This part joins a robot's forearm to its tilting hand. Datum: the point where roll axis x (forward) and tilt axis y meet.

- Roll reducer at x −308: pilot 140, twelve M10 on a 110 circle, and on the same circle a 10 mm dowel at y 55.
- Through it come a tube in a 68 mm bearing and a shaft in a 42 mm bearing at x −171. Mitre gears in oil turn them into cross shafts at x −249 (to +y) and −219 (to −y), each in a 60 mm cartridge.
- Belts, 25 wide, run 109 to 134 from the middle plane on both sides, under covers.
- Tilt reducer on +y: body 156, flange 190 seated at y 80, twelve M8 on a 173 circle. On −y a 110 mm bearing, y −86 to −99, and inward of it a 100 mm seal, y −76 to −85.
- The hand is 105 in radius about the tilt axis, spans y −70 to 48 there and tilts ±125°. From 106 to 124 ahead of that axis it widens into a drum, 108 in radius about the hand's own axis.
- Mastering gauges: the roll gauge's holder on top at x −296, z 97, with an M6 and two 4 mm dowels 20 apart; the tilt gauge in an M8 at x 0, y −85, z 98, facing −y.

The hand carries 210 kg, 230 ahead; peak tilt torque is 2.9 kN m. Light weight counts. Wet, dusty. 400 yearly.

The fork has to hold the hand on both sides, enclose gears in oil and stay light at the end of the arm. It is sand cast in A356 round cores, then milled from four sides.

Two cheeks stand 127 mm apart on the tilt axis, which leaves 4 and 5 mm beside the hand. The +y cheek is 52 mm thick to take the reducer, the other 31 mm for the bearing. The throat between them, and scallops in the cheeks' edges, are scooped out at least 1.5 mm clear of the hand at both ends of its 125°. With scallops for the two ends alone, the drum's front would pass the edge of the +y cheek about 5° earlier with only 0.9 mm to spare, so a second pair at ±120° leaves 1.4 mm there. All these faces are raw castings, each of which can be 1 mm or more out, so without further work they could rub. The fork's drawing therefore asks for the scallops and the cheeks' edges to be ground wherever a gauge shaped like the drum, but 1.5 mm larger all round and at its front, touches them as it swings to ±125° about the tilt axis; beside a hand that is 1 mm too large, 0.5 mm is then left. The hand's designer is asked to have its drum ground wherever it is more than 1 mm too large. Deeper scallops would spare the grinding, but at 3 mm they would open the room under the +y belt cover. That cover's edge is cast too, and comes within 0.2 mm of the drum at both ends: its designer is asked to have it ground to the same gauge, which takes up to 3 mm off its 5 mm wall.

Behind the throat a closed chamber with 14 mm walls above and below holds both mitre pairs in one oil room, filled through an M16 plug.

Both outer faces lie at y ±105 and carry the cartridges, belt tensioners and covers, so each side is milled in one setting. The roll reducer's dowel gets a short slot, since the pilot already centres it.

CAD program (CadQuery, mm):

```python
"""Wrist fork. A4 is the roll axis, A5 the tilt axis, and A6 the axis on which the hand turns its tool; the swing body is the hand."""

import math
import cadquery as cq

WAYS = {"+X": ((0, 1, 0), (1, 0, 0)), "-X": ((0, 1, 0), (-1, 0, 0)), "+Y": ((1, 0, 0), (0, 1, 0)),
        "-Y": ((1, 0, 0), (0, -1, 0)), "+Z": ((1, 0, 0), (0, 0, 1)), "-Z": ((1, 0, 0), (0, 0, -1))}


def side(way, x=0.0, y=0.0, z=0.0):
    """The plane through a point that faces one way."""
    return cq.Plane((x, y, z), *WAYS[way])


def spot(plane, at):
    """The plane, moved to one of its own points."""
    return cq.Plane(plane.toWorldCoords(at), plane.xDir, plane.zDir)


def polar(radius, angle):
    return radius * math.cos(math.radians(angle)), radius * math.sin(math.radians(angle))


def ring(circle, count, start=0.0):
    """Places on a bolt circle."""
    return [polar(circle / 2, start + 360 * k / count) for k in range(count)]


def grid(along, across):
    """The four corners of a rectangular pattern."""
    return [(i * along / 2, j * across / 2) for i, j in ((1, 1), (-1, 1), (-1, -1), (1, -1))]


def pair(pitch):
    return [(-pitch / 2, 0), (pitch / 2, 0)]


CENTRE = [(0, 0)]
PITCH = {3: 0.5, 4: 0.7, 5: 0.8, 6: 1, 8: 1.25, 10: 1.5, 12: 1.75, 14: 2, 16: 2, 20: 2.5, 24: 3}
DRILL_POINT = 140
CUTTER_R = 10  # inside corners of milled pads
DRAFT, STOCK, END_STOCK = 1.5, 4, 5.5  # sand castings
LEAD_IN = 0.5
LIMITS = {"A5": (-125, 125)}
WRIST_GEAR = {"carrier": 140, "body": 156, "flange": 190, "front": 35, "case_circle": 173, "case_count": 12, "out_circle": 110}
WRIST_BOLTS, WRIST_DOWEL = ring(WRIST_GEAR["out_circle"], 12, 15), polar(WRIST_GEAR["out_circle"] / 2, 0)


def case_bolts(gear):
    return ring(gear["case_circle"], gear["case_count"], 180 / gear["case_count"])


GAUGE_REACH = 14  # from a mastering gauge's seat to the notch that its pin finds
SMALL_DOWEL = (4, 12)
HOLDER_T = 12
HOLDER_PINS = pair(20)


def dowel_slot(face, d, depth):
    """A dowel that only clocks a piece sits in a slot, which points to the pilot or dowel that centres it."""
    return oblong(d + 2, d, d / 2 - 0.01, spot(face, (0, 0, -depth))).extrude(depth + 0.5)


def holder_cuts(seat, high):
    return [pad(seat, 36, 60, high), holes(seat, CENTRE, 6, 10, "tap"),
            holes(seat, HOLDER_PINS, SMALL_DOWEL[0], SMALL_DOWEL[1] / 2, "ream")]


A4_CARRIER_X = -308
A5_CARRIER_Y = 45
APEX = {"A5": -249, "A6": -219}  # of the bevel pairs in the fork
FORK_SIDE, FORK_GAP, FORK_NECK_R = 105, (-74, 53), 93
FORK_H, CHEEK_R = 84, {"A5": 109, "A6": 88}
NOSE = (-139, 35)  # the throat's tip and the slope of its flanks
SWING_R, SWING_Y, SWING_DRUM_X = 108, (-70, 48), 115
CARTRIDGE_D, CARTRIDGE_SEAT, CARTRIDGE_BOLTS = 60, 94, ring(72, 4, 45)
SUPPORT_BEARING, SUPPORT_SEAL, SUPPORT_Y = (85, 110, 13), (85, 100, 9), 99  # the seal's lip faces the dust between cheek and swing body
BEVEL_BACK = 48
TUBE_BEARING = (40, 68, 15)
NOSE_BEARING_X = APEX["A6"] + BEVEL_BACK  # it stands right behind the A6 shaft's gear, and takes its thrust
COVER_REAR = {"A5": (-235, 69), "A6": (-200, 76)}  # centre and radius of the rear end


def cover_bolts(axis):
    (x, r), front = COVER_REAR[axis], CHEEK_R[axis]
    rear = [(x + u, v) for u, v in (polar(r - 6.5, a) for a in (115, 245))]
    return [polar(front - 6.5, a) for a in (-96, -32, 32, 96)] + rear + [(0.6 * x, k * (0.4 * front + 0.6 * r - 6)) for k in (-1, 1)]


ROLLER_THROW = 5
ROLLER_SET = 30
ROLLERS = {"A5": (APEX["A5"] / 2, 32.5), "A6": (APEX["A6"] / 2, 31.5)}
FORK_PLUG = (-222, 0, FORK_H - 2)
A4_HOLDER = cq.Plane((-296, 0, WRIST_GEAR["flange"] / 2 + GAUGE_REACH - HOLDER_T), (0, 1, 0), (0, 0, 1))
A5_NOTCH = side("-Y", 0, SWING_Y[0] - 1, 98)
A5_GAUGE_SEAT = spot(A5_NOTCH, (0, 0, GAUGE_REACH))


def fork_cuts():
    """The machined features of the fork."""
    carrier = side("-X", A4_CARRIER_X)
    cuts = [
        bore(side("-X", A4_CARRIER_X - 3), 2 * FORK_NECK_R + 8, END_STOCK),  # neck face
        bore(carrier, WRIST_GEAR["carrier"], 3, LEAD_IN),  # A4 carrier pilot
        bore(side("-X", A4_CARRIER_X + 26), TUBE_BEARING[1], 26, LEAD_IN),  # tube bearing
        bore(side("-X", NOSE_BEARING_X + 12), 42, 14),  # nose bearing
        bore(side("-X", NOSE_BEARING_X + 14), 34, 2),  # nose bearing relief
        holes(carrier, WRIST_BOLTS, 10, 28, "tap"),  # A4 carrier screws
        dowel_slot(spot(carrier, WRIST_DOWEL), 10, 13),
    ]
    for axis, way, y in (("A5", "+Y", 1), ("A6", "-Y", -1)):
        cover, seat = side(way, y=y * FORK_SIDE), side(way, APEX[axis], y * CARTRIDGE_SEAT)
        cuts += [
            pad(side(way, -95, y * FORK_SIDE), 440, 240, END_STOCK),  # cover face
            bore(seat, 85, FORK_SIDE - CARTRIDGE_SEAT),  # cartridge flange
            bore(side(way, APEX[axis], y * 68), CARTRIDGE_D, CARTRIDGE_SEAT - 68, LEAD_IN),  # cartridge
            holes(seat, CARTRIDGE_BOLTS, 5, 12, "tap"),  # cartridge screws
            holes(spot(cover, ROLLERS[axis]), [polar(ROLLER_THROW, ROLLER_SET)], 8, 16, "tap"),  # tensioner
            holes(cover, cover_bolts(axis), 5, 10, "tap"),  # cover screws
        ]
    reducer = side("+Y", y=A5_CARRIER_Y + WRIST_GEAR["front"])
    return cuts + [
        bore(reducer, WRIST_GEAR["flange"] + 2, 25),  # A5 reducer flange
        bore(side("+Y", y=FORK_GAP[1] - 2), WRIST_GEAR["body"], 29, LEAD_IN),  # A5 reducer pilot
        holes(reducer, case_bolts(WRIST_GEAR), 8, 17, "tap"),  # A5 reducer screws
        bore(side("-Y", y=SUPPORT_BEARING[2] - SUPPORT_Y), SUPPORT_BEARING[1], 19, LEAD_IN),  # support bearing
        bore(side("-Y", y=FORK_GAP[0] + 2), SUPPORT_SEAL[1], 14, LEAD_IN),  # trunnion way
        bore(side("+Z", *FORK_PLUG), 24, 10),  # plug seat
        holes(side("+Z", *FORK_PLUG), CENTRE, 16, 18, "tap", pitch=1.5),  # oil plug
        *holder_cuts(A4_HOLDER, STOCK),
        bore(A5_GAUGE_SEAT, 19, STOCK + 2),  # gauge seat
        holes(A5_GAUGE_SEAT, CENTRE, 8, GAUGE_REACH + 1, "tap"),  # gauge
    ]


def outline(corners, plane="XY"):
    """A closed wire through corners (x, y) or (x, y, radius)."""
    points, runs = [cq.Vector(*c[:2]) for c in corners], []
    for k, (at, corner) in enumerate(zip(points, corners)):
        back, ahead = (points[k - 1] - at).normalized(), (points[(k + 1) % len(points)] - at).normalized()
        radius, half = sum(corner[2:]), back.getAngle(ahead) / 2
        runs.append([at + back * (radius / math.tan(half)), at + (back + ahead).normalized() * (radius / math.sin(half) - radius),
                     at + ahead * (radius / math.tan(half))] if radius else [at])
    drawing = cq.Workplane(plane).moveTo(runs[0][-1].x, runs[0][-1].y)
    for run in runs[1:] + runs[:1]:
        drawing = drawing.lineTo(run[0].x, run[0].y)
        if len(run) > 1:
            drawing = drawing.threePointArc(run[1].toTuple(), run[2].toTuple())
    return drawing.close()


def oblong(length, width, radius, plane="XY"):
    return outline([(x, y, radius) for x, y in grid(length, width)], plane)


def revolved(profile, plane):
    """A profile of (radius, height) corners, turned about the plane's normal."""
    section = cq.Plane(plane.origin, plane.xDir, plane.yDir * -1)
    return outline(profile, section).revolve(360, (0, 0, 0), (0, 1, 0))


def taper(height):
    return abs(height) * math.tan(math.radians(DRAFT))


def boss(radius, height, plane, edge=4):
    """A drafted round boss that stands on the parting; radius at its top."""
    return revolved([(0, 0), (radius + taper(height), 0), (radius, height, edge), (0, height)], plane)


def roof(x, reach=600):
    """What lies beyond the neck's cast end, which falls away, by the draft, to both sides of the parting."""
    corners = [(x + taper(reach), -reach), (x, 0), (x + taper(reach), reach), (x - reach, reach), (x - reach, -reach)]
    return outline(corners, side("-Y", y=reach)).extrude(2 * reach)


def core_print(d, length, plane):
    """A round core print with a pointed end."""
    return revolved([(0, 0), (d / 2, 0), (d / 2, length), (0, length + d / 4)], plane)


def bore(floor, d, high, lead=0):
    """A round cut from its floor up, with a lead-in at the mouth of a fit."""
    r = d / 2
    mouth = [(r, high - lead), (r + lead, high)] if lead else []
    return revolved([(0, 0), (r, 0), *mouth, (r + lead, high + 0.5), (0, high + 0.5)], floor)


def pad(floor, length, width, high):
    """A milled rectangular face."""
    return oblong(length, width, CUTTER_R, floor).extrude(high + 0.5)


def holes(face, spots, d, depth, kind, pitch=None):
    """Tapped or reamed holes; taps and the mill's reamers need room beneath them."""
    pitch = pitch or PITCH[d]
    r = (d - {"tap": pitch, "ream": 0.2}[kind]) / 2
    deep = depth + {"tap": 2 * pitch, "ream": 1}[kind]
    profile = [(0, -deep - r / math.tan(math.radians(DRILL_POINT / 2))), (r, -deep), (r, -depth),
               (d / 2, -depth), (d / 2, 1), (0, 1)]
    return cq.Workplane().newObject([revolved(profile, spot(face, at)).val() for at in spots])


def cheek_outline(front, rear_x, rear, plane):
    """Two circles on the x axis and their tangents."""
    angle = math.degrees(math.acos((front - rear) / rear_x))
    (a, b), (c, d) = polar(front, angle), polar(rear, angle)
    return (
        cq.Workplane(plane)
        .moveTo(a, -b)
        .threePointArc((front, 0), (a, b))
        .lineTo(rear_x + c, d)
        .threePointArc((rear_x - rear, 0), (rear_x + c, -d))
        .close()
    )


def swing_drum(gap, front, plane):
    return revolved([(0, SWING_DRUM_X - 9 - gap), (SWING_R + gap, SWING_DRUM_X + 9 - gap, 14 + gap), (SWING_R + gap, front), (0, front)], plane)


def fork_outside():
    """The neck, the bevel gear case and the two cheeks; the throat's nose and scallops let A5 swing 125 degrees."""
    rear, wide = A4_CARRIER_X - 3 - END_STOCK, FORK_SIDE + END_STOCK

    tip, slope = NOSE
    back = tip - 130 * math.tan(math.radians(slope))
    (near, far), lean = FORK_GAP, taper(130)
    gap = outline([(near, 0), (near - lean, -130), (far + lean, -130), (far, 0), (far + lean, 130), (near - lean, 130)],
                  side("+X", -400)).extrude(800)
    throat = (
        outline([(tip + 4, 0, 25), (back, 130), (140, 130), (140, -130), (back, -130)], side("-Y", y=120))
        .extrude(240)
        .intersect(gap)
    )

    plan = [(rear + 9, -60), (rear + 36, -wide, 30), (130, -wide), (130, wide), (rear + 9, wide, 8)]
    upper = outline(plan).extrude(120, taper=DRAFT)
    envelope = revolved([(0, rear), (118, rear), (128, rear + 70), (146, -150), (175, 0), (175, 140), (0, 140)], side("+X"))
    neck = revolved([(0, rear - 1), (FORK_NECK_R, rear - 1), (FORK_NECK_R, rear + 30, 60), (FORK_H - 4, -205), (0, -205)], side("+X"))
    holder_boss = (
        oblong(32, 28, 5, spot(A4_HOLDER, (0, 0, -16)))
        .extrude(16 + STOCK, taper=DRAFT)
        .faces(">Z").edges().fillet(2)
    )
    gauge_boss = (
        oblong(28, 16, 4, side("+Z", 0, A5_GAUGE_SEAT.origin.y + 3.5, CHEEK_R["A6"] - 8))
        .extrude(29, taper=DRAFT)
        .faces(">Z").edges().fillet(2)
    )

    part = (
        cheek_outline(CHEEK_R["A6"], -260, FORK_H, side("-Y", y=wide + 2))
        .extrude(2 * (wide + 2))
        .union(cheek_outline(CHEEK_R["A5"], -170, FORK_H - 10, side("+Y", y=20)).extrude(wide))
        .intersect(upper.union(upper.mirror("XY")))
        .intersect(envelope)
        .union(neck)
        .union(holder_boss)
        .union(gauge_boss)
        .cut(roof(rear))
        .cut(throat)
    )
    # The second pair, 5 degrees before the ends, clears the edge of the +y cheek; the casting is then ground to a gauge of the same size
    for share in (1, 0.96):
        for limit in LIMITS["A5"]:
            x, z = polar(1, share * limit)
            part = part.cut(swing_drum(1.5, 300, cq.Plane((0, 0, 0), (0, 1, 0), (x, 0, -z))))
    return part


def fork_core():
    """The oil chamber of the two bevel pairs, and the cheeks' eyes."""
    tip, slope = NOSE[0] - 10, math.tan(math.radians(NOSE[1]))
    high = FORK_H - 14
    chamber = [(A4_CARRIER_X + 25, -high, 12), (tip - high * slope, -high, 12), (tip, 0, 20), (tip - high * slope, high, 12),
               (A4_CARRIER_X + 25, high, 12)]
    eyes = [(0, -150 - 146 / 4), (73, -150), (73, 0), (47, 30), (47, 150), (0, 150 + 94 / 4)]
    return (
        outline(chamber, side("-Y", y=76))
        .extrude(152)
        .faces("|Y").edges().fillet(8)
        .cut(boss(29, 40, side("-X", NOSE_BEARING_X + 39)))
        .union(core_print(TUBE_BEARING[1] - 2 * STOCK, 90, side("-X", A4_CARRIER_X + 30)))
        .union(cq.Workplane(side("+X", NOSE_BEARING_X - 4)).circle(14).extrude(14))
        .union(core_print(52, 100, side("+Y", APEX["A5"], 60)))
        .union(core_print(52, 100, side("-Y", APEX["A6"], -60)))
        .union(revolved(eyes, side("-Y")))
    )


machined = cq.Workplane().newObject([solid for cut in fork_cuts() for solid in cut.vals()])

result = fork_outside().cut(fork_core()).cut(machined, clean=False)
```
